- Gives the back of a sliding ABS door a smooth face, so that bags leaning out of a food compartment can't catch as the door rises past them.
- The door is 293 mm high. Its back has a lip along the top and bottom edge and three level ribs 33, 123 and 213 mm above the lower edge. All end on one crowned surface of 1,970 mm radius, hollow toward the compartment.
- Screw posts stand 154.5 mm either side of the middle, 7 mm across.
- The compartment's mouth is 292 mm wide. It lies 10.5 mm behind the ribs in the middle and 5 mm at its sides, and must not be touched.
- Wiped daily, sometimes wet with food.
- 3,000 a year.

At its sides the mouth is only 5 mm from the ribs, so the lining has to be thin: 1.5 mm leaves about 3.5 mm there. It spans no more than 90 mm between ribs, and takes only the brush of a bag.

A width of 296 mm covers the mouth with 2 mm to spare on each side and stops 3 mm short of the screw posts. It also stays on the door's crown, before the corners begin, so the sheet needs one gentle curve, 5.5 mm deep over its width. The height is 291 mm, 1 mm inside each edge of the door, so the glued edge doesn't show.

ABS matches the door: the same adhesive wets both, and they grow alike with heat. A plain rectangle of sheet doesn't justify a mould. It is die-cut, bent warm to the curve and bonded to lips and ribs.

The part in CadQuery (millimetres):

```python
"""Lower door lining, drawn in its place on the robot: z = 0 is the ground, the door's lower edge is at z = 267, and the compartment lies toward +y."""

import math
import cadquery as cq

HALF_D = 245
CROWN_R = 2000  # of front and back
LOWER_DOOR_Z = (267, 560)  # lower and upper edge
RECESS = 20  # of the lower door behind the upper one
LOWER_LIP = 8.5
LINING = (296, 1.5)  # width and thickness of a door's smooth inside


def crown_y(x, inset):
    """The y of the plan's crowned front at x, so far inside the skin."""
    return CROWN_R - HALF_D - math.sqrt((CROWN_R - inset) ** 2 - x**2)


inset = RECESS + LOWER_LIP
heights = LOWER_DOOR_Z

width, t = LINING
x = width / 2
result = (
    cq.Workplane("XY", origin=(0, 0, heights[0] + 1))
    .moveTo(-x, crown_y(x, inset))
    .threePointArc((0, crown_y(0, inset)), (x, crown_y(x, inset)))
    .lineTo(x, crown_y(x, inset + t))
    .threePointArc((0, crown_y(0, inset + t)), (-x, crown_y(x, inset + t)))
    .close()
    .extrude(heights[1] - heights[0] - 2)
)
```
